A lifting table runs on guide columns and is raised by jacks on pedestals. All of them form one rigid, floor-standing base. This member joins a column to the pedestal beside it.

- The column is 50 mm square with 8 mm corner radii, and the pedestal 80 mm square. Their facing sides are 485 mm apart, and their axes lie in one plane.
- Both stand on 12 mm floor plates, which reach 75 mm from the column's face and 60 mm from the pedestal's.
- The table's leg, an 80 mm square tube with a 3 mm wall, slides round the column. Its lower solid stop is the top of this member, 60 mm above the floor plates.
- If a limit switch fails, the leg presses on the member with about 2,000 N, 12 to 15 mm from the column's face.
- Make 24 a year, for a dry hall.

This piece spaces two uprights and also serves as a stop. A rectangular S235 tube, 40 x 60 x 3 mm and set on edge, does both: its 60 mm height puts the top where the leg must land, and it rests on the floor plates at both ends.

The leg lands right beside the column, over the floor plate, so the tube is squeezed and hardly bent. The leg's 3 mm wall lands across the tube's top, and the load goes down its two 3 mm side walls. Without any spread that is 2 x 3 x 3 = 18 mm², or 111 MPa at 2,000 N, under the steel's 235 MPa.

At 40 mm the tube is narrower than the column, which leaves 5 mm on each side for the weld. The column's face is flat over only 34 mm, so the tube's sides overrun it by 3 mm each and stand up to 0.6 mm off the rounded corners. The weld fills that gap. Both ends are sawn square at 485 mm. A 5 mm vent in the underside lets air out while the ends are welded shut.

CAD program (CadQuery, mm):

```python
"""Base tie. It lies along Z with its middle at the origin; its top looks toward +Y."""

import cadquery as cq

POST = 80
LEG_Y = 550
LEG_WALL = 3
LEG_R = 6
COLUMN = 50
BASE_W, BASE_H = 40, 60  # tubes that tie columns and pedestals into one welded base
BASE_TIE_LENGTH = LEG_Y - (COLUMN + POST) / 2
VENT = 5  # lets the air out of a tube while it is welded shut


def rounded_bar(w, h, r, length):
    return cq.Workplane("XY").box(w, h, length).edges("|Z").fillet(r)


def tube(w, h, wall, r, length):
    bore = rounded_bar(w - 2 * wall, h - 2 * wall, r - wall, length)
    return rounded_bar(w, h, r, length).cut(bore)


vent = (
    cq.Workplane("XZ", origin=(0, -BASE_H / 2, 0))
    .circle(VENT / 2)
    .extrude(-LEG_WALL)
)

result = tube(BASE_W, BASE_H, LEG_WALL, LEG_R, BASE_TIE_LENGTH).cut(vent)
```
